This holds a rover's battery under the deck, together with its stop switch. Datum: the deck's underside above the pack's middle, x left, y rearward.

The pack is 47 (x) x 43 (y) x 22 mm, each within 0.5, weighs 102 g and has snap terminals on its left end. It must come out straight down. A sponge, 18 x 22 x 6 mm, lies above it and should be squeezed by 2 mm. A strap closes the bottom: 2.9 x 13 tapping screws at y = ±26.1, in seats of 10.4 x 8.4 mm that reach 1 mm below the pack's underside.

The deck has M2 holes at x = ±14, and its right edge is at x = -31. Over the pack, two M3 nuts with their screw ends stand 3.4 mm below the deck, at (9.6, -19.5) and (-18.4, -19.5), and must stay clear. The rocker switch has a 19 x 12.7 mm body, 17 mm deep with its tags, and must be reached from above, past that edge. The floor is 51 mm down. The pack warms while charging. 50 a year.

Pack and switch share one print, so the switch needs no bracket of its own. PETG stands the warm pack better than PLA.

A 6 mm plate lies against the deck. A 3 mm recess holds the sponge, and counterbores leave 3 mm under the M2 heads. The pack's top then sits 7 mm below the deck with the sponge squeezed to 4. End walls, 0.6 mm clear of the pack, overlap it by 9 mm, but only by 6 at the terminals, to stay clear of the snap. Two 10 x 8 mm pillars reach down 30 mm to the strap's seats and take its screws.

The switch sits in a 2 mm panel that slopes out past the deck's edge at 45 degrees, facing up and outward, with a web at each side. Printed with the deck face on the bed, that slope needs no support, and a gable closes the window the same way. The window is 0.1 mm tight on the switch's length.

The model, in CadQuery:

```python
"""Battery cradle. Hangs under the deck (z = 0): two end walls and two pillars round the pack, and the stop switch's panel"""

import math

import cadquery as cq

SIDES = (1, -1)  # left, right
M2_CLEAR = 2.4
PILOT_29 = 2.4
PILOT_29_L = 10.8
EDGE, LEAD_IN = 0.4, 0.3  # chamfers on printed edges and at the mouths of pilot holes
RUN_GAP = 0.2
CELL_L = 47
CELL_W = 43
CELL_T = 22
CRADLE_W = 28
CRADLE_T = 6
CRADLE_WALL = 2
CRADLE_FLOOR, CRADLE_BOLT_X = 3, 14  # what is left of its thickness under the cushion and the two screws
CELL_ROOM, CELL_LEAD_IN, END_LAP, SNAP_LAP = 0.6, 1, 9, 6  # the wall at the terminals' end stays clear of the snap
CUSHION_L, CUSHION_W, CUSHION_T, CUSHION_SQUEEZE = 18, 22, 6, 2  # drawn free; the thinnest pack squeezes it by 25%, the thickest by 42%
CRADLE_SEAT = CRADLE_FLOOR + CUSHION_T - CUSHION_SQUEEZE
PILLAR_L, PILLAR_W = 10, 8
PILLAR_Y = CELL_W / 2 + CELL_ROOM + PILLAR_W / 2
KEEPER_SEAT = 1
PANEL_X, PANEL_SLOPE, PANEL_L, PANEL_T, SWITCH_AT, GABLE_L, GABLE_W = -25, 45, 40, 2, 22, 8, 5
SWITCH_W, SWITCH_H, SWITCH_GRIP = 19, 12.7, 0.1  # body of a KCD1 rocker switch, and its interference in the panel
slope = math.radians(PANEL_SLOPE)
PANEL = cq.Plane(
    origin=(PANEL_X, 0, 0),
    xDir=(-math.cos(slope), 0, -math.sin(slope)),
    normal=(-math.sin(slope), 0, math.cos(slope)),
)  # on the cradle; x runs down the slope


end, drop = CELL_L / 2 + CELL_ROOM, CRADLE_SEAT + CELL_T + KEEPER_SEAT
toe = PANEL.toWorldCoords((PANEL_L, 0, -PANEL_T))

cradle = (
    cq.Workplane("XY")
    .rect(2 * (end + CRADLE_WALL), CRADLE_W)
    .extrude(-CRADLE_T)
    .union(cq.Workplane("XY").rect(PILLAR_L, 2 * PILLAR_Y).extrude(-CRADLE_T))
    .cut(
        cq.Workplane("XY", origin=(0, 0, -CRADLE_FLOOR))
        .rect(CUSHION_L + 2 * CELL_ROOM, CUSHION_W + 2 * CELL_ROOM)
        .extrude(-CRADLE_T)
    )
)

for side, lap in ((-1, END_LAP), (1, SNAP_LAP)):
    wall = (
        cq.Workplane("XY")
        .center(side * (end + CRADLE_WALL / 2), 0)
        .rect(CRADLE_WALL, CRADLE_W)
        .extrude(-CRADLE_SEAT - lap)
        .edges("<Z and >X" if side < 0 else "<Z and <X")
        .chamfer(CELL_LEAD_IN)
    )
    cradle = cradle.union(wall)

pillars = (
    cq.Workplane("XY")
    .pushPoints([(0, s * PILLAR_Y) for s in SIDES])
    .rect(PILLAR_L, PILLAR_W)
    .extrude(-drop)
    .faces("<Z")
    .edges()
    .chamfer(2 * EDGE)
)
cradle = cradle.union(pillars)

panel = cq.Workplane(PANEL).center(PANEL_L / 2, 0).rect(PANEL_L, CRADLE_W).extrude(-PANEL_T)
cradle = cradle.union(panel)
for s in SIDES:
    cheek = (
        cq.Workplane("XZ", origin=(0, s * (CRADLE_W - PANEL_T) / 2, 0))
        .polyline(
            [
                (toe.x, toe.z),
                (-end - CRADLE_WALL, -CRADLE_SEAT - END_LAP),
                (-end - CRADLE_WALL, -CRADLE_FLOOR),
            ]
        )
        .close()
        .extrude(PANEL_T / 2, both=True)
    )
    cradle = cradle.union(cheek)

# The switch's ears catch on the sloping sides; the gable lets the window print without support
w, h = (SWITCH_W - SWITCH_GRIP) / 2, (SWITCH_H + RUN_GAP) / 2
window = (
    cq.Workplane(PANEL)
    .center(SWITCH_AT, 0)
    .polyline([(-h, w), (-h, -w), (h, -w), (h + GABLE_L, -GABLE_W / 2), (h + GABLE_L, GABLE_W / 2), (h, w)])
    .close()
    .extrude(-PANEL_T)
)
cradle = cradle.cut(window)

# screws and pilot holes point upward
cradle = (
    cradle.copyWorkplane(cq.Workplane("XY").workplane(offset=CRADLE_T, invert=True))
    .pushPoints([(s * CRADLE_BOLT_X, 0) for s in SIDES])
    .cboreHole(M2_CLEAR, 2 * 2.5, CRADLE_T - CRADLE_FLOOR)
)
cradle = (
    cradle.copyWorkplane(cq.Workplane("XY").workplane(offset=drop, invert=True))
    .pushPoints([(0, s * PILLAR_Y) for s in SIDES])
    .cskHole(PILOT_29, PILOT_29 + 2 * LEAD_IN, 90, depth=PILOT_29_L + KEEPER_SEAT)
)

result = cradle
```
